- Upright pivot on which a manipulator's arm swings by hand through 90°; 150 a year.
- Datum: the slide face it stands on, z 0, and the swing axis.
- Slide: face 27 wide, with a T-slot along its middle, in y; mouth 7.2, with a T-nut whose M4 holes are at y ±14.5.
- Arm block: 14 mm bore, 30 high, underside at z 19. An ear hangs down to z 10, between 13.5 and 22.5 mm from the axis.
- Retaining disc on top: spigot 9.9 x 2, M4 x 12 countersunk screw. The block needs 0.15 mm of end play under it.
- Stop pin: hardened, 3 x 10, at radius 10.3 and −45°, standing 3 mm up into the block.
- Loads: 3.5 N·m overturning, 2.7 N·m of twist from a clamp that grips the shaft. Occasional saline drips.

A clamp grips this shaft and saline may reach it, so it is stainless, turned in one piece with its flange. It is made of 316. 303 would cut more freely, but its sulphides let saline pit it, and drips that creep into the block's bore can't be wiped off. 316 is slower to turn and drill, and a stainless screw can seize in it, so the M4 thread for the disc's screw is greased.

- The shaft is 13.95 mm. At its root, 3500 N·mm / 266 mm³ gives 13 MPa, so stiffness and wear set the size, not strength.
- It ends at z 49.15, which gives the 0.15 mm of end play.
- The block rests on a land 17 mm across and 1 mm high, and so stays clear of the 26 mm collar below.
- The flange is 40 mm across and 7.5 mm thick, and the ear passes 2.5 mm above it.
- The screws lie close to the collar, so their counterbores scallop it. This keeps the T-nut short.
- A tenon 7.1 mm wide lines the pivot up in the slot.
- The collar holds the stop pin over 6 mm of its length.
- The foot is hollowed to 16 mm, so it seats outside that circle, on the slide's face to each side of the slot. The flange overhangs this face by 6.5 mm at each side.

The part in FreeCAD (millimetres):

```python
"""Swivel pivot, of stainless steel 316: saline would pit 303."""

import math
import FreeCAD as App
import Part
from FreeCAD import Vector

EDGE = 0.3  # broken edges and lead-ins
CLEAR = {2: 2.2, 2.5: 2.7, 3: 3.4, 4: 4.5, 5: 5.3, 6: 6.2}  # clearance holes
PRESS, REAM_END = 0.02, 0.6  # interference of pressed pins; blind reamed holes run on past them
TENON_W, TENON_H = 7.1, 1.5  # locates each fitting in the T-slot
SWIVEL_NUT = (41, 29)
FLANGE_D, FLANGE_T, FLANGE_SINK, SCALLOP_D, COLLAR_D, COLLAR_TOP = 40, 7.5, 4.2, 8.2, 26, 18
LAND_D, LAND_TOP = 17, 19  # the block stands on this land, clear of the collar
PIVOT_D, PIVOT_PLAY, END_PLAY, PIVOT_DEPTH, HOLLOW_D, HOLLOW_H = 14, 0.05, 0.15, 13, 16, 9
DISC_SPIGOT_D = 10
DISC_SPIGOT_H = 2
BLOCK_H = 30
PIN_D = 3
PIN_L = 10
PIN_OUT = 3
PIN_R = 10.3
SWING = 90
DOWN = Vector(0, 0, -1)


def pair(pitch):
    return [(-pitch / 2, 0), (pitch / 2, 0)]


def polar(r, angle):
    return r * math.cos(math.radians(angle)), r * math.sin(math.radians(angle))


def turned(*profile):
    """Half section for a revolve about z, from (radius, z) corners."""
    points = [Vector(x, 0, z) for x, z in profile]
    return Part.Face(Part.makePolygon(points + points[:1]))


r, shaft, top = FLANGE_D / 2, (PIVOT_D - PIVOT_PLAY) / 2, LAND_TOP + BLOCK_H + END_PLAY
holes = [(0, y) for y, _ in pair(SWIVEL_NUT[1])]
half = turned((0, HOLLOW_H), (HOLLOW_D / 2, HOLLOW_H), (HOLLOW_D / 2, -TENON_H), (r, -TENON_H), (r, FLANGE_T - EDGE), (r - EDGE, FLANGE_T),
              (COLLAR_D / 2, FLANGE_T), (COLLAR_D / 2, COLLAR_TOP), (LAND_D / 2, COLLAR_TOP), (LAND_D / 2, LAND_TOP), (shaft, LAND_TOP),
              (shaft, top - EDGE), (shaft - EDGE, top), (0, top))
pivot = half.revolve(Vector(0, 0, 0), Vector(0, 0, 1), 360)

cuts = []
for x, y in pair(FLANGE_D + TENON_W):
    cuts.append(Part.makeBox(FLANGE_D, FLANGE_D, TENON_H, Vector(x - FLANGE_D / 2, y - FLANGE_D / 2, -TENON_H)))
for x, y in holes:  # the counterbores scallop the collar
    start = Vector(x, y, COLLAR_TOP)
    cuts.append(Part.makeCylinder(CLEAR[4] / 2, COLLAR_TOP + TENON_H, start, DOWN))
    cuts.append(Part.makeCylinder(SCALLOP_D / 2, COLLAR_TOP - FLANGE_T + FLANGE_SINK, start, DOWN))
cuts.append(Part.makeCylinder(4 / 2, PIVOT_DEPTH, Vector(0, 0, top), DOWN))
cuts.append(Part.makeCylinder(DISC_SPIGOT_D / 2, DISC_SPIGOT_H + EDGE, Vector(0, 0, top), DOWN))
cuts.append(Part.makeCylinder((PIN_D - PRESS) / 2, PIN_L - PIN_OUT + REAM_END, Vector(*polar(PIN_R, -SWING / 2), LAND_TOP), DOWN))
for tool in cuts:
    pivot = pivot.cut(tool)

result = pivot.removeSplitter()
Part.show(result)
```
